This link joins a robot's elbow to its rolling forearm and houses the roll drive. Datum: rear face on the roll axis; x forward, y left, z up, in mm.

- Elbow: four M6 threads at y ±42, z ±39, bolted from in front; 5 mm pins at y ±50, z −20.
- Reducer: seat at x 81, flange 95, body 74 reaching 26 behind it; twelve M3 on an 84 circle; grease from both sides at x 75.
- Forearm starts at x 98. At zero roll a 4 mm key drops into slots in line at the top of both faces, 5 deep in each.
- Motor: 40 square, axis at z −40.4, reaching back into the elbow. Its plate bears at x 33.5, with M4 at y ±26, z −50.4.
- Cable guide: seat at x 6, M4 at y ±40.
- Belt reached from below; lid 56 × 78, M3 at 48 × 60.
- Outside meets neighbours 128 × 152 behind, 132 × 126 in front.
- Loads: 178 N m bending, 64 N m roll; a bumper strikes underneath at x 77.
- 1,500 yearly.

A hollow link that moves with the arm should be light, and 1,500 a year pay for a metal mould. I cast it in A356 on its side, round a sand core that leaves 6 mm walls, and have it heat treated. Both ends are then milled.

It is 97 mm long, which leaves 1 mm to the forearm. The reducer sits on a 12 mm deck, and the middle of the bumper's strike lies under that deck, not under thin wall. Two ledges carry the motor plate, and ribs from the heavy front ring feed them with metal during casting.

The tie bolts go in from the front through 11 mm ways and seat 12 mm from the rear face. Bending loads the pair on one side with 178 / 0.078 / 2 = 1.1 kN each, which is light for M6. One pin has a round hole and the other a short slot, so their spacing can't bind.

The lid's seat is tilted 12.6° to follow the rising underside. Grease ways are drilled in a jig.

CAD program (build123d, mm):

```python
"""Elbow extension. The origin lies on the roll axis, 107 mm behind the rear face: the brief's x is 107 less than x here."""

import math
from collections import namedtuple
from functools import cache
from build123d import *

SHOULDER_HEIGHT = 400
UPPER_ARM = 435
ELBOW_OFFSET = 50
HARD_STOP = dict(J1=(-243, 243), J2=(-115, 132), J3=(-2, 164))
PITCH = {3: 0.5, 4: 0.7, 5: 0.8, 6: 1.0, 8: 1.25, 12: 1.75, 14: 1.0, 16: 1.5}  # M14 and M16 are fine threads
CLEARANCE = {3: 3.4, 4: 4.5, 5: 5.5, 6: 6.6, 8: 9}
DRILL_POINT = 140
STOCK, RIDGE = 3, 4.5  # on cast faces that are machined; at the parting of those that lean by the draft
DRAFT = 1.2
LEAD_IN = 0.5
BoltCircle = namedtuple("BoltCircle", "pcd count m start", defaults=[0])
Reducer = namedtuple("Reducer", "size ratio rated od flange bolts body depth out disc out_bolts dowel shaft bore end end_z end_bolts grams")
REDUCER = dict(
    J1=Reducer(32, 80, (118, 167, 304), 147, 11, BoltCircle(132, 12, 5, 15), 115, 32.5, 25, 97, BoltCircle(72, 12, 5), BoltCircle(72, 1, 5, 15),
               44, 36, 54, -39.5, BoltCircle(45, 6, 4), (3060, 900, 400)),
    J2=Reducer(32, 80, (153, 217, 395), 138, 11, BoltCircle(125, 12, 5), 113, 19, 25, 86, BoltCircle(72, 12, 6), BoltCircle(72, 1, 5, 15),
               44, 14, 0, 0, None, (2250, 750, 200)),
    J3=Reducer(25, 80, (82, 113, 178), 115, 9, BoltCircle(102, 12, 4), 90, 23, 21, 76, BoltCircle(57, 12, 5), BoltCircle(57, 1, 4, 15),
               24, 0, 24, 20, BoltCircle(16, 4, 3), (1400, 520, 150)),
    J4=Reducer(20, 50, (33, 44, 73), 95, 8, BoltCircle(84, 12, 3, 15), 74, 25.5, 19, 62, BoltCircle(42, 8, 4), BoltCircle(50, 1, 4, 22.5),
               26, 21, 34, -31.5, BoltCircle(27.5, 6, 3), (970, 320, 90)),
    J5=Reducer(17, 80, (22, 27, 43), 74, 6, BoltCircle(66, 8, 3, 22.5), 58, 15, 11.5, 50, BoltCircle(40, 8, 3), BoltCircle(40, 1, 3, 22.5),
               15, 0, 15, 10, BoltCircle(9.5, 3, 3), (390, 125, 35)),
    J6=Reducer(14, 50, (7, 9, 23), 62, 6, BoltCircle(55, 8, 3, 22.5), 48, 13, 15, 34, BoltCircle(13, 6, 3), BoltCircle(26, 1, 4, 180),
               16, 6, 0, 0, None, (280, 80, 20)),
)
Grease = namedtuple("Grease", "radius angles level way")
GREASE = dict(J1=Grease(111, (90, 270), -20, 5), J2=Grease(76.5, (15, 165), -6, 3), J3=Grease(64.6, (165, 75), -6, 3), J4=Grease(66, (0, 180), -6, 3),
              J5=Grease(41.5, (270, 90), -7, 5), J6=Grease(33.5, (0, 180), -7, 5))
GREASE_THREAD = 6
DECK = 12
Belt = namedtuple("Belt", "pitch width length driver driven")
BELT = dict(J1=Belt(5, 15, 350, 30, 42), J3=Belt(5, 9, 470, 20, 24), J4=Belt(3, 9, 192, 24, 48), J5=Belt(3, 9, 276, 30, 30), J6=Belt(3, 9, 363, 30, 30))


def pitch_radius(belt, teeth):
    return teeth * belt.pitch / math.tau


def centre_distance(belt):
    r1, r2 = pitch_radius(belt, belt.driven), pitch_radius(belt, belt.driver)
    free = belt.length - math.pi * (r1 + r2)
    return round((free + math.sqrt(free ** 2 - 8 * (r1 - r2) ** 2)) / 4, 2)


def polar(radius, angle, centre=(0, 0)):
    return centre[0] + radius * math.cos(math.radians(angle)), centre[1] + radius * math.sin(math.radians(angle))


def ring(bolts, centre=(0, 0)):
    return [polar(bolts.pcd / 2, bolts.start + 360 * k / bolts.count, centre) for k in range(bolts.count)]


def grid(us, vs):
    return [(u, v) for u in us for v in vs]


def oblong(u0, u1, v0, v1, r):
    return [(u0 + r, v0 + r, r), (u1 - r, v0 + r, r), (u1 - r, v1 - r, r), (u0 + r, v1 - r, r)]


def disc(d, centre=(0, 0)):
    return [(*centre, d / 2)]


def grown(circles, by):
    return [(u, v, r + by) for u, v, r in circles]


def shifted(items, du, dv=0):
    return [(u + du, v + dv, *rest) for u, v, *rest in items]


CENTRES = {joint: centre_distance(belt) for joint, belt in BELT.items()}
J1_SEAT = 217
ORIGIN_KEY = 4
ORIGIN_DEPTH = 5
SEAM = 1
SPIGOT = 2
CLIP_REACH = 15
J2_OUT, J3_OUT = 76, 67
J2_SEAT, J3_SEAT = J2_OUT - REDUCER["J2"].out, J3_OUT - REDUCER["J3"].out
J3_AXIS = (0, UPPER_ARM)
HUB_RADIUS = 64
ARM_HEAD = [(76, 240, -50), (-14, 355, 80), (*J3_AXIS, HUB_RADIUS)]
ARM_SIDE = [(-19, 40, 45), *ARM_HEAD]
FORK_FLOOR = 352
BUMPER = (80, 25, 16)
BUMPER_SCREWS = grid((-28, 28), (0,))
ARM_BACK, ARM_FRONT, J2_STRIKE = ARM_SIDE[0][0] - ARM_SIDE[0][2], ARM_SIDE[0][0] + ARM_SIDE[0][2], (135, 160)
J3_STRIKE, J3_STRIKE_SLOPE, FLOOR_BUMPER = (184, 0, -66.9), 9.6, (-50, 0)  # on the folded extension; on the floor of the fork
BUMPER_WALL = 12
ELBOW_ROWS = [(-65, 24, -48, 8, 13), (-60, 41, -68, 28, 23), (-48, 53, -87, 47, 31), (-26, 60, -101, 62, 36), (10, 63, -107, 70, 38),
              (34, 63, -104, 71, 38), (58, 63, -97, 71, 38), (83, 63.5, -90, 70, 38), (108, 64, -83, 69, 38), (134, 64.5, -76.5, 67.5, 38),
              (160, 65, -71, 66, 38), (186, 65.5, -66.5, 64.5, 38), (212, 66, -62, 62.5, 38)]
ELBOW_END = 107
J4_SEAM = 205
LINK_WALL = 6
ELBOW_AXIS = (0, -ELBOW_OFFSET)
J4_OUT = J4_SEAM + SPIGOT
J4_SEAT = J4_OUT - REDUCER["J4"].out
LINK_OPENING = [(-24, -56, 9), (0, -59, 9), (24, -56, 9), (24, 34, 9), (0, 38, 9), (-24, 34, 9)]
ELBOW_CLIP, CLIP_BOSS = (-34, -36), (8, 19)
GUIDE_SEAT = 113
GUIDE_SCREWS = grid((-40, 40), (0,))
MATCH_MARK = 69.5
ROLL_ORIGIN = 60.5
TIE_BOLTS, TIE_BOLT_SEAT, ELBOW_DOWELS = grid((-42, 42), (-39, 39)), 119, grid((-50, 50), (-20,))
J4_LEDGE = 140.5
SMALL_PLATE_SCREWS = grid((-10, 10), (-26, 26))
LEDGE_TOP, LEDGE_RIB = -23, 49  # a rib along each flank, so far from the middle, feeds the motor's ledge from the heavy front ring
HATCH = [(-36, -25, 6), (26, -15, 16), (26, 15, 16), (-36, 25, 6)]
HATCH_OPENING = oblong(-32, 20, -22, 22, 6)
HATCH_SCREWS = [(-37, -26), (-37, 26), (26, -24), (26, 24)]
HATCH_AT = dict(elbow=(57, 67), forearm=(258, 60), belt=(122, 99))  # x of its middle, z of its seat
BELT_HATCH_TILT = (180, 12.6, 0)  # turns the underside of the extension up; the J4 belt is checked and tensioned through it
BELT_HATCH, BELT_OPENING, BELT_HATCH_SCREWS = oblong(-28, 28, -39, 39, 6), oblong(-20, 20, -33, 33, 6), grid((-24, 24), (-30, 30))
FORK_HALF = 40
GEAR_ROOM = 38
J6_SEAT = 54
J5_OUT = FORK_HALF + 0.5


def tangents(circles):
    """For each circle of an outline: where the outline meets it, a point on the arc, and where it leaves."""
    ways = []
    for (u0, v0, r0), (u1, v1, r1) in zip(circles, circles[1:] + circles[:1]):
        ways.append(math.degrees(math.atan2(v1 - v0, u1 - u0) - math.acos((r0 - r1) / math.hypot(u1 - u0, v1 - v0))))
    arcs = []
    for (u, v, r), come, go in zip(circles, ways[-1:] + ways, ways):
        turn = (go - come) % 360 if r > 0 else -((come - go) % 360)
        arcs.append([polar(r, come + turn * share, (u, v)) for share in (0, 0.5, 1)])
    return arcs


def outline(circles):
    if len(circles) == 1:
        return Face(Wire.make_circle(circles[0][2], Plane(origin=(*circles[0][:2], 0))))
    arcs = tangents(circles)
    return Face(Wire([edge for arc, after in zip(arcs, arcs[1:] + arcs[:1]) for edge in (Edge.make_three_point_arc(*arc), Edge.make_line(arc[2], after[0]))]))


def polygon(points, radius=0, corners=()):
    """A face from its corners; those whose numbers are listed are rounded."""
    face = Face(Wire.make_polygon(points))
    return face.fillet_2d(radius, [face.vertices().sort_by_distance(points[k])[0] for k in corners]) if radius else face


def half_section(points, radius=0, corners=()):
    """The half section (radius, z) of a round piece."""
    return Plane.XZ * polygon(points, radius, corners)


def sector(radius, start, end, width, corner):
    """A piece of a ring between two angles, with rounded corners."""
    outer, inner = (Edge.make_three_point_arc(*(polar(radius + side * width / 2, angle) for angle in (start, (start + end) / 2, end))) for side in (1, -1))
    face = Face(Wire([outer, Edge.make_line(outer @ 1, inner @ 1), inner, Edge.make_line(inner @ 0, outer @ 0)]))
    return face.fillet_2d(corner, face.vertices())


def across(axis, level):
    """The plane square to an axis. Its two coordinates are the other two of x, y, z, in that order."""
    return dict(X=Plane.YZ.offset(level), Y=Plane.XZ.offset(-level), Z=Plane.XY.offset(level))[axis]


def direction(way):
    return Vector(*(int(way[0] + "1") * (axis == way[1]) for axis in "XYZ"))


def prism(shape, axis, start, end, mode=Mode.ADD):
    """Extrudes an outline or a face along an axis, into the part that is being built."""
    face = outline(shape) if isinstance(shape, list) else shape
    extrude(across(axis, min(start, end)) * face, amount=abs(end - start), dir=direction("+" + axis), mode=mode)


def relieve(circles, pull, reach=130):
    """Cuts an outline through a casting along the pull, opening by the draft to both sides of the parting."""
    growth = reach * math.tan(math.radians(DRAFT))
    loft([across(pull, level) * outline(grown(circles, growth * bool(level))) for level in (-reach, 0, reach)], ruled=True, mode=Mode.SUBTRACT)


def link_section(row, wall=0):
    """Elbow and forearm: a nearly flat top and underside between two full flanks."""
    x, half, low, high, flat = row
    x, half, low, high, flat = x + wall * max(0, x / ELBOW_ROWS[0][0]), half - wall, low + wall, high - wall, flat - wall / 3
    middle, reach, crown = (low + high) / 2, (high - low) / 2, flat / 17
    edges = [Edge.make_three_point_arc((-flat, z - way * crown), (0, z), (flat, z - way * crown)) for z, way in ((high, 1), (low, -1))]
    for side in (1, -1):
        shoulder = side * (flat + 0.62 * (half - flat))
        points = [(side * flat, high - crown), (shoulder, middle + 0.68 * reach), (side * half, middle), (shoulder, middle - 0.68 * reach), (side * flat, low + crown)]
        edges.append(Edge.make_spline(points, parameters=[0, 0.19, 0.5, 0.81, 1]))
    return across("X", x) * Face(Wire(edges))


Recess = namedtuple("Recess", "name way level height circles band fit", defaults=[0, False])  # floor at level; band: only so far in from its wall is there metal
Facing = namedtuple("Facing", "name way level height circles")
Groove = namedtuple("Groove", "name way level depth radius start end width corner")
Holes = namedtuple("Holes", "name way level kind d depth points")  # kind: drill, flat, ream, bore, tap, tap through
JigHole = namedtuple("JigHole", "place kind d depth")  # drilled in a jig, from any side


def bore(name, way, floor, mouth, d, centre=(0, 0), band=8):
    """A fitting bore with a lead-in."""
    return Recess(name, way, floor, abs(mouth - floor), disc(d, centre), band, True)


def spot(way, level, point=(0, 0), turn=0):
    """A place on a face, with z pointing out of it."""
    plane = across(way[1], level)
    return Plane(plane.from_local_coords(point), plane.x_dir, direction(way)).location * Rot(0, 0, turn)


def drilled_depth(holes):
    """How deep the drill's full diameter goes."""
    return holes.depth + {"tap": 2 * PITCH.get(holes.d, 0), "ream": 1}.get(holes.kind, 0)


def drill_size(holes):
    return round(holes.d - {"tap": PITCH.get(holes.d, 0), "ream": 0.2, "bore": 0.5}.get(holes.kind.split()[0], 0), 2)


def hole_shape(holes):
    r, core, deep = holes.d / 2, drill_size(holes) / 2, drilled_depth(holes)
    point = 0 if holes.kind in ("flat", "bore", "tap through") else core / math.tan(math.radians(DRILL_POINT / 2))
    step = [(core, -holes.depth), (core, -deep)] if deep > holes.depth else []
    return Solid.revolve(half_section([(0, 0), (r, 0), (r, -holes.depth), *step, (0, -deep - point)]), 360, Axis.Z)


def machine(features, jig_holes=()):
    """Cuts the features from the part that is being built."""
    holes = [hole.place * hole_shape(hole) for hole in jig_holes]
    for f in features:
        axis, sign = f.way[1], int(f.way[0] + "1")
        if isinstance(f, Holes):
            holes += [spot(f.way, f.level, point) * hole_shape(f) for point in f.points]
        elif isinstance(f, Groove):
            prism(sector(f.radius, f.start, f.end, f.width, f.corner), axis, f.level - sign * f.depth, f.level + sign, Mode.SUBTRACT)
        elif isinstance(f, Recess) and f.fit:
            u, v, r = f.circles[0]
            section = half_section([(0, 0), (r, 0), (r, f.height - LEAD_IN), (r + LEAD_IN, f.height), (0, f.height)])
            add(spot(f.way, f.level, (u, v)) * Solid.revolve(section, 360, Axis.Z), mode=Mode.SUBTRACT)
        else:
            prism(f.circles, axis, f.level, f.level + sign * f.height, Mode.SUBTRACT)
    if holes:
        add(holes, mode=Mode.SUBTRACT)


def tapped(name, way, level, bolts, depth, centre=(0, 0), kind="tap"):
    return Holes(name, way, level, kind, bolts.m, depth, ring(bolts, centre))


def origin_slot(way, face, radius, angle, name="origin slot"):
    """Open to the outside; its round end lies at this radius."""
    ends = [(*polar(radius + out, angle), ORIGIN_KEY / 2) for out in (0, 5)]
    return Recess(name, way, face - int(way[0] + "1") * ORIGIN_DEPTH, ORIGIN_DEPTH, ends)


def hatch_features(link, plate=HATCH, opening=HATCH_OPENING, screws=HATCH_SCREWS, depth=19):
    x, z = HATCH_AT[link]
    return [
        Recess("hatch seat", "+Z", z, 8, shifted(grown(plate, 4), x)),
        Recess("hatch opening", "+Z", z - depth, depth, shifted(opening, x)),
        Holes("hatch screws", "+Z", z, "tap", 3, 7, shifted(screws, x)),
    ]


R1, R2, R3, R4, R5, R6 = REDUCER.values()


def reducer_features(unit, way, seat, mouth, deep, axis=(0, 0), band=20):
    return [
        Recess("reducer seat", way, seat, mouth - seat, disc(unit.od + 1, axis), band),
        bore("reducer bore", way, seat - deep, seat, unit.body, axis, band // 2),
    ]


ROLL_PLATE_SCREWS = SMALL_PLATE_SCREWS[:2]  # hexagon heads, just inside the belt hatch
J4_PLATE_HOLES = [(v, u - CENTRES["J4"]) for u, v in ROLL_PLATE_SCREWS]
BELT_HATCH_FEATURES = hatch_features("belt", BELT_HATCH, BELT_OPENING, BELT_HATCH_SCREWS, 10)
EXTENSION_FEATURES = [
    Facing("rear face", "-X", ELBOW_END, RIDGE + 2, oblong(-70, 70, -92, 75, 1)),
    Holes("tie bolts", "-X", ELBOW_END, "drill", CLEARANCE[6], 16, TIE_BOLTS),
    Holes("dowel", "-X", ELBOW_END, "ream", 5, 9, ELBOW_DOWELS[:1]),
    Recess("dowel slot", "-X", ELBOW_END + 9, 9, shifted([(-0.5, 0, 2.5), (0.5, 0, 2.5)], *ELBOW_DOWELS[1])),
    origin_slot("-X", ELBOW_END, MATCH_MARK, 90, "match mark"),
    Recess("guide seat", "-X", GUIDE_SEAT, GUIDE_SEAT - ELBOW_END, oblong(-47, 47, -12, 12, 7)),
    Holes("guide screws", "-X", GUIDE_SEAT, "tap through", 4, 10, GUIDE_SCREWS),
    Recess("motor ledges", "-X", J4_LEDGE, STOCK + 1, oblong(-32.5, 32.5, -63, -17, 7)),
    Holes("motor plate screws", "-X", J4_LEDGE, "tap", 4, 9, J4_PLATE_HOLES),
    Facing("front face", "+X", J4_SEAM - SEAM, RIDGE + 1, oblong(-70, 70, -70, 70, 1)),
    *reducer_features(R4, "+X", J4_SEAT, J4_SEAM - SEAM, DECK),
    tapped("reducer screws", "+X", J4_SEAT, R4.bolts, DECK + 1, kind="tap through"),
    Holes("ways for the tie bolts", "+X", J4_SEAM - SEAM, "flat", 11, J4_SEAM - SEAM - TIE_BOLT_SEAT, TIE_BOLTS),
    origin_slot("+X", J4_SEAM - SEAM, ROLL_ORIGIN, 90),
]
J5_SEAT = J5_OUT - R5.out


def arm_at(angle):
    return Pos(0, 0, SHOULDER_HEIGHT) * Rot(0, angle, 0)


def elbow_at(angle):
    return Pos(0, 0, UPPER_ARM) * Rot(0, angle - 90, 0) * Pos(0, 0, ELBOW_OFFSET)


def grease_mouths(joint, level=None):
    grease = GREASE[joint]
    return [REDUCER_SEAT[joint] * Rot(0, 0, angle) * spot("+X", grease.radius, (0, level or grease.level)) for angle in grease.angles]


def grease_ways(joint, level=None, room=0):
    length = GREASE[joint].radius - (room or REDUCER[joint].body) / 2 + 1.5
    return [hole for mouth in grease_mouths(joint, level) for hole in (JigHole(mouth, "drill", GREASE[joint].way, length), JigHole(mouth, "tap", GREASE_THREAD, 8))]


def bumper_threads(casting, depth):
    return [JigHole(seat * Pos(*point), "tap", 4, depth) for seat in BUMPER_SEATS[casting] for point in BUMPER_SCREWS]


REDUCER_SEAT = dict(J1=spot("+Z", J1_SEAT), J2=spot("+Y", J2_SEAT), J3=spot("+Y", J3_SEAT, ELBOW_AXIS), J4=spot("+X", J4_SEAT), J5=spot("+Y", J5_SEAT), J6=spot("+X", J6_SEAT))
GEAR_GREASE_LEVEL = -2 * J5_SEAT - GREASE["J5"].level
BUMPER_SEATS = {
    "Shoulder": [arm_at(HARD_STOP["J2"][0]) * spot("+X", ARM_BACK - BUMPER[2], (0, J2_STRIKE[0])), arm_at(HARD_STOP["J2"][1]) * spot("-X", ARM_FRONT + BUMPER[2], (0, J2_STRIKE[1]), 180)],
    "Upper arm": [spot("+Z", FORK_FLOOR, FLOOR_BUMPER, 90), elbow_at(HARD_STOP["J3"][1]) * Pos(J3_STRIKE) * Rot(0, -J3_STRIKE_SLOPE, 0) * spot("+Z", -BUMPER[2], turn=-90)],
}  # their y points away from the axis
JIG_HOLES = {"Base": grease_ways("J1"), "Shoulder": bumper_threads("Shoulder", 8.5), "Upper arm": grease_ways("J2") + bumper_threads("Upper arm", BUMPER_WALL + 3),
             "Elbow": [*grease_ways("J3"), JigHole(spot("-Y", CLIP_BOSS[0], *shifted([ELBOW_CLIP], CLIP_REACH)), "tap", 4, 7)],
             "Elbow extension": grease_ways("J4"), "Wrist housing": grease_ways("J5") + grease_ways("J5", GEAR_GREASE_LEVEL, GEAR_ROOM) + grease_ways("J6")}


@cache
def elbow_form(wall=0):
    """The elbow and its extension, as one loft."""
    with BuildPart() as form:
        loft([link_section(row, wall) for row in ELBOW_ROWS])
    return form.part


@cache
def extension_skin():
    with BuildPart() as skin:
        add(elbow_form())
        relieve(oblong(-100, ELBOW_END - RIDGE, -150, 150, 1), "Y")
        relieve(oblong(J4_SEAM - SEAM + RIDGE, 300, -150, 150, 1), "Y")
    return skin.part


@cache
def extension_room():
    with BuildPart() as room:
        add(elbow_form(LINK_WALL))
        prism(oblong(TIE_BOLT_SEAT + 2, J4_SEAT - DECK, -150, 150, 1), "Y", -80, 80, Mode.INTERSECT)
        x, z = HATCH_AT["belt"]
        extrude(Rot(*BELT_HATCH_TILT).inverse() * Pos(x, 0, z - LINK_WALL) * outline(grown(BELT_HATCH, 20)), 20, mode=Mode.SUBTRACT)
        for start in (21, -71):
            prism(oblong(start, start + 50, -80, LEDGE_TOP, 3), "X", J4_LEDGE - STOCK, J4_LEDGE + 13, Mode.SUBTRACT)
        for start in (LEDGE_RIB, -LEDGE_RIB - 20):
            prism(oblong(start, start + 20, -80, LEDGE_TOP, 3), "X", J4_LEDGE, J4_SEAT, Mode.SUBTRACT)
        prism(LINK_OPENING, "X", ELBOW_END - 6, TIE_BOLT_SEAT + 3)
        prism(disc(R4.body - 5), "X", J4_SEAT - DECK - 1, J4_SEAT + 3)
        prism(disc(R4.od - 4), "X", J4_SEAT + 2, J4_SEAM + 6)
    return room.part


with BuildPart() as upturned:
    with Locations(Rot(*BELT_HATCH_TILT)):
        add(extension_skin())
        add(extension_room(), mode=Mode.SUBTRACT)
    machine(BELT_HATCH_FEATURES)
with BuildPart() as extension:
    add(Rot(*BELT_HATCH_TILT).inverse() * upturned.part)
    machine(EXTENSION_FEATURES, JIG_HOLES["Elbow extension"])

result = extension.part
```
